- Left half of a survey drone's fuselage skin; 100 a year.
- Datum: nose tip x 0, seam y 0, floor z 0.
- Outer line at x 30 / 200 / 290 / 620 / 830 / 1020: half width 45 / 95 / 98 / 90 / 63 / 37, belly 100 / 84 / 85 / 97 / 126 / 161, crown 174 / 233 / 243 / 249 / 245 / 244.
- Bonds to the right half at the seam, to frames inside, and to a tail cone, which laps inside it from x 984 and carries the skin on from x 1000.
- Hatches span the seam: nose to x 300, back x 618–837, belly x 358–592.
- Passing through: 22 mm tube at x 432, z 211.5; cables 38 × 16 at x 486, z 210; 36.4 mm receiver socket on the crown at x 553; 12 mm switch on the keel at x 640; finned controller, flange 101 × 45, on the keel at x 786; 4 mm air ports at the nose and at x 105.
- Electronics near x 690 need cooling air.
- Touchdown: 150 N up at x 1230, shared with the right half.
- -20 to 45 °C, rain.

A metre-long smooth skin at 100 a year suits sheet formed in a hollow tool: the tool is cheap and the outer face comes out true. ASA stands sunlight. The crown and belly fall away from the seam by 2.8°, so the half leaves its tool sideways.

The wall is 1.1 mm. Behind the rear hatch, at x 850, touchdown bends the body by 150 N × 0.38 m = 57 N m. Both halves together form a tube of about 58 mm radius there, so the skin sees about 5 MPa. Where the hatch opens the section, the skin relies on the framing inside.

The edge stops 0.09 mm short of the seam, which leaves half of a 0.18 mm adhesive line. Hatch corners have a 2 mm radius. The tube's hole is 22.3 mm. The keel opening is cut by a 32 mm disc cutter and comes out about 105 × 46 mm at the skin, half of it in this shell. Three 12 mm holes in the belly let in cooling air.

The model, in CadQuery:

```python
"""Left shell."""

import math
import cadquery as cq

BOND, FILLED = 0.1, 0.18  # lines of toughened acrylic adhesive: in a seat, and against the free side of a formed skin
LENGTH = 1260
THRUST_Z = 221
HULL = [  # x, half width, belly, crown, height of the widest line, fullness above and below it
    (0, 0, 130, 130, 130, 2.1, 2.3),
    (8, 23, 112, 151, 130, 2.1, 2.4),
    (30, 45, 100, 174, 132, 2.2, 2.7),
    (70, 69, 91, 200, 137, 2.3, 3.1),
    (130, 87, 86, 220, 142, 2.4, 3.5),
    (200, 95, 84, 233, 146, 2.4, 3.5),
    (290, 98, 85, 243, 151, 2.4, 3.5),
    (400, 97, 87, 249, 155, 2.4, 3.5),
    (520, 95, 91, 250, 158, 2.4, 3.5),
    (620, 90, 97, 249, 161, 2.4, 3.5),
    (720, 79, 108, 247, 166, 2.4, 3.5),
    (830, 63, 126, 245, 176, 2.4, 3.4),
    (930, 48, 145, 244, 187, 2.4, 3.2),
    (1020, 37, 161, 244, 197, 2.4, 3.0),
    (1130, 29, 178, 245, 209, 2.3, 2.6),
    (1210, 26, 191, 246, 218, 2.1, 2.1),
    (LENGTH, 25, 196, 246, THRUST_Z, 2, 2),
]
SHELL = 1.1
DRAFT = 2.8  # crown and belly fall away from the seam of the two halves
CONE_X = 1000  # the tail cone is a piece of its own
HATCH_CORNER = 2
HATCHES = {  # seam plane at the rear edge (z leaves the fuselage), length
    "nose": (cq.Location((300, 0, 204), (0, 1, 0), -8.5), 300),
    "rear": (cq.Location((837, 0, 215), (0, 1, 0), -2), 219),
    "payload": (cq.Location((592, 0, 119), (0, 1, 0), -2) * cq.Location((0, 0, 0), (1, 0, 0), 180), 234),
}
INLETS, INLET_D = [(x, 163) for x in (668, 690, 712)], 12  # cooling air holes in the belly: x, angle from the crown
ANTENNA_X = 553
ANTENNA_HOLE = 37
PITOT_Z, PITOT_D, STATIC_PORT = 130, 4, (105, 90)  # a static port on each side: x, angle from the crown
SWITCH_X = 640
SWITCH_D = 12
ROOT_WINDOW = (486, 210, 38, 16)  # way for the wing's cables: x, z, length, height
PUSHER_ESC_X = 786
PUSHER_WINDOW = (102, 46, 4)
WINDOW_CUTTER = (32, 5, 75)  # a disc cutter opens the shells for it: diameter, its axis outside the keel, travel
JOINER_X, JOINER_Z = 432, 7  # x, height over the wing's chord plane
SLEEVE_D = 22
WING_Z, INCIDENCE = 204.5, 2.5


def smooth(rows, at, warp=float):
    """The row at a station, on curves that pass through the given rows and never overshoot them."""
    stations = [warp(r[0]) for r in rows]
    k = min(max(sum(s <= warp(at) for s in stations) - 1, 0), len(rows) - 2)

    def rate(i):
        return [(b - a) / (stations[i + 1] - stations[i]) for a, b in zip(rows[i][1:], rows[i + 1][1:])]

    def slope(i):
        if i in (0, len(rows) - 1):
            return rate(max(i - 1, 0))
        return [2 * p * q / (p + q) if p * q > 0 else 0 for p, q in zip(rate(i - 1), rate(i))]

    h = stations[k + 1] - stations[k]
    t = (warp(at) - stations[k]) / h
    return [(1 + 2 * t) * (1 - t) ** 2 * a + t * (1 - t) ** 2 * h * p + t * t * (3 - 2 * t) * b + t * t * (t - 1) * h * q
            for a, b, p, q in zip(rows[k][1:], rows[k + 1][1:], slope(k), slope(k + 1))]


def steps(start, end, count):
    return [start + (end - start) * k / count for k in range(count + 1)]


def oval(angle, fullness):
    """A point of the unit section, across and up; fullness 2 is a circle, 5 nearly square."""
    across, up = math.sin(angle), math.cos(angle)
    radius = (abs(across) ** fullness + abs(up) ** fullness) ** (-1 / fullness)
    return radius * across, radius * up


def hull_row(x):
    return smooth(HULL, max(x, 1e-4), math.sqrt)


def hull_skin(x, angle):
    half, belly, crown, mid, above, below = hull_row(x)
    upper = math.cos(angle) > 0
    across, up = oval(angle, above if upper else below)
    fall = math.tan(math.radians(DRAFT)) * min(max((CONE_X + 150 - x) / 130, 0), 1) * half * abs(across)
    return cq.Vector(x, half * across, mid + up * ((crown - mid if upper else mid - belly) - fall))


def hull_normal(x, angle):
    angle, step = min(max(angle, 0.003), math.pi - 0.003), min(0.2, x / 2)
    along = hull_skin(x + step, angle) - hull_skin(x - step, angle)
    return along.cross(hull_skin(x, angle + 0.002) - hull_skin(x, angle - 0.002)).normalized()


def hull_points(x, depth):
    """The right half of the section at x, from the crown to the belly, that far inside the skin."""
    points = []
    for angle in steps(0, math.pi, 24):
        source, normal = x, cq.Vector(0, 0, 0)
        for _ in range(3 if depth else 0):
            normal = hull_normal(source, angle)
            source = max(x + depth * normal.x, 0.05)
        point = hull_skin(source, angle) - normal * depth
        points.append(cq.Vector(x, point.y if 0 < angle < 3.14 else 0, point.z))
    return points


def hull_section(x, depth):
    """The right half only, which runs on a little past the seam."""
    right = hull_points(x, depth)
    points = [right[0] * 2 - right[1], *right, right[-1] * 2 - right[-2]]
    edge = cq.Edge.makeSpline(points, parameters=list(range(len(points))))
    return cq.Wire.assembleEdges([edge, cq.Edge.makeLine(edge.endPoint(), edge.startPoint())])


def hull(depth, end):
    """The right half of the fuselage's body up to a station, that far inside the skin; it closes round the nose."""
    count = round(end / 20) + 6
    run = math.sqrt(end * (end + 140))
    stations = [math.hypot(70, s) - 70 for s in steps(4.5, run, count)]
    stations = [x + depth * (1 - x / end) for x in stations]
    return cq.Solid.makeLoft([hull_section(x, depth) for x in stations])


def hull_spot(x, degrees):
    """A place on the skin with z along its normal."""
    angle = math.radians(degrees)
    normal = hull_normal(x, angle)
    return cq.Plane(origin=hull_skin(x, angle), xDir=cq.Vector(0, 1, 0).cross(normal), normal=normal)


def keel_spot(x, normal=None):
    """A place on the keel with x aft and z outward, unless another normal is given."""
    along = hull_skin(x + 1, math.pi) - hull_skin(x - 1, math.pi)
    return cq.Plane(origin=hull_skin(x, math.pi), xDir=along, normal=normal or cq.Vector(0, 1, 0).cross(along))


JOINER_AT = (cq.Location((JOINER_X, 0, WING_Z), (0, 1, 0), INCIDENCE) * cq.Location((0, 0, JOINER_Z))).toTuple()[0]
ANTENNA_AT = cq.Plane(origin=hull_skin(ANTENNA_X, 0), xDir=(1, 0, 0), normal=(0, 0, 1))
SWITCH_AT = keel_spot(SWITCH_X)
PITOT_AT = cq.Plane(origin=(0, 0, PITOT_Z), xDir=(0, 1, 0), normal=(1, 0, 0))


def bar(x, y, z):
    """A box between two values of each coordinate."""
    return cq.Workplane(origin=(x[0], y[0], z[0])).box(x[1] - x[0], y[1] - y[0], z[1] - z[0], centered=False)


def peg(diameter, start, end, place):
    """A cylinder along the place's z."""
    return cq.Workplane(place).workplane(offset=start).circle(diameter / 2).extrude(end - start)


def hatch_room(name):
    """All that lies beyond a hatch's seam."""
    place, length = HATCHES[name]
    return (
        cq.Workplane(cq.Plane(place))
        .center(-length / 2, 0)
        .box(length, 260, 160, centered=(True, True, False))
        .edges("|Y")
        .fillet(HATCH_CORNER)
    )


def make_right_shell():
    shell = (
        cq.Workplane(obj=hull(0, CONE_X + 20))
        .intersect(bar((-10, CONE_X - BOND), (FILLED / 2, 120), (0, 300)))
        .cut(cq.Workplane(obj=hull(SHELL, CONE_X + 20)))
    )
    for name in HATCHES:
        shell = shell.cut(hatch_room(name))
    shell = shell.cut(
        cq.Workplane("XZ")
        .moveTo(JOINER_AT[0], JOINER_AT[2])
        .circle(SLEEVE_D / 2 + 0.15)
        .moveTo(*ROOT_WINDOW[:2])
        .slot2D(*ROOT_WINDOW[2:])
        .extrude(120, both=True)
    )
    diameter, outside, travel = WINDOW_CUTTER
    shell = shell.cut(
        cq.Workplane(keel_spot(PUSHER_ESC_X, normal=(0, -1, 0)))
        .moveTo(0, -outside)
        .slot2D(travel + diameter, diameter)
        .extrude(PUSHER_WINDOW[1] / 2, both=True)
    )
    for at in INLETS:
        shell = shell.cut(peg(INLET_D, -4, 2, hull_spot(*at)))
    return (
        shell.cut(peg(ANTENNA_HOLE, -12, 5, ANTENNA_AT))
        .cut(peg(SWITCH_D + 2 * BOND, -5, 2, SWITCH_AT))
        .cut(peg(PITOT_D + BOND, -2, 5, PITOT_AT))
        .cut(peg(PITOT_D + BOND, -4, 2, hull_spot(*STATIC_PORT)))
    )


piece = make_right_shell()

result = piece.mirror("XZ")
```
